With this part an operator turns a sewing machine's main shaft by hand to free a thread or set the needle. It sits on a 10 mm steel shaft that projects 21 mm from the face of a flanged bush and has a 4 mm cross hole 6 mm out from that face; the arm's side lies 8 mm behind it, and cables pass 45 mm from the axis. A hand applies up to 2 N m, but the shaft is always in gear and spins at up to 2,700 rpm during sewing, so the part must be light and have nothing that catches a sleeve; 300 a year.

Because it spins with every stitch, I want little mass and no spokes or crank handle. Acetal is light, kind to the hand and turns cleanly from bar. A mould wouldn't pay at this volume.

The rim is 78 mm across, which leaves 6 mm to the cables. Twenty-four milled flutes only 1.5 mm deep give grip without edges that snag. The outer face is closed over the shaft's end.

The hub is 30 mm across, with a reamed 10 mm bore 22 mm deep. A 4 x 30 mm pin crosses hub and shaft and ends flush with the hub. At 2 N m each side of the hub takes 2,000 / 20 = 100 N over 10 x 4 mm, or 2.5 MPa, which acetal bears easily. A set screw in plastic would work loose.

The hub holds the rim 12 mm out from the bush and 20 mm from the arm's side, so fingers can reach behind it.

The part in CadQuery (millimetres):

```python
"""Handwheel. Z runs outward from the hub's inner face, which clears the face of the bush by 0.1."""

import cadquery as cq

DOWEL_FIT = 0.02
HANDWHEEL_D = 78
HANDWHEEL_SEAT = 46
HANDWHEEL_X = HANDWHEEL_SEAT + 2.1
HANDWHEEL_PIN_X = HANDWHEEL_SEAT + 8


def make_handwheel():
    r = HANDWHEEL_D / 2
    wheel = (
        cq.Workplane("XZ")
        .polyline([(5, 0), (15, 0), (15, 12), (r - 1, 12), (r, 13), (r, 33), (r - 3, 36), (r - 8, 36), (r - 8, 33), (0, 33), (0, 22), (5, 22)])
        .close()
        .revolve(360, (0, 0), (0, 1))
    )
    grips = (
        cq.Workplane("XY", origin=(0, 0, 12))
        .polarArray(r + 1.5, 0, 360, 24)
        .circle(3)
        .extrude(24)
    )
    # for the cross pin
    pin_hole = (
        cq.Workplane("YZ", origin=(0, 0, HANDWHEEL_PIN_X - HANDWHEEL_X))
        .circle((4 - DOWEL_FIT) / 2)
        .extrude(r, both=True)
    )
    return wheel.cut(grips).cut(pin_hole)


result = make_handwheel()
```
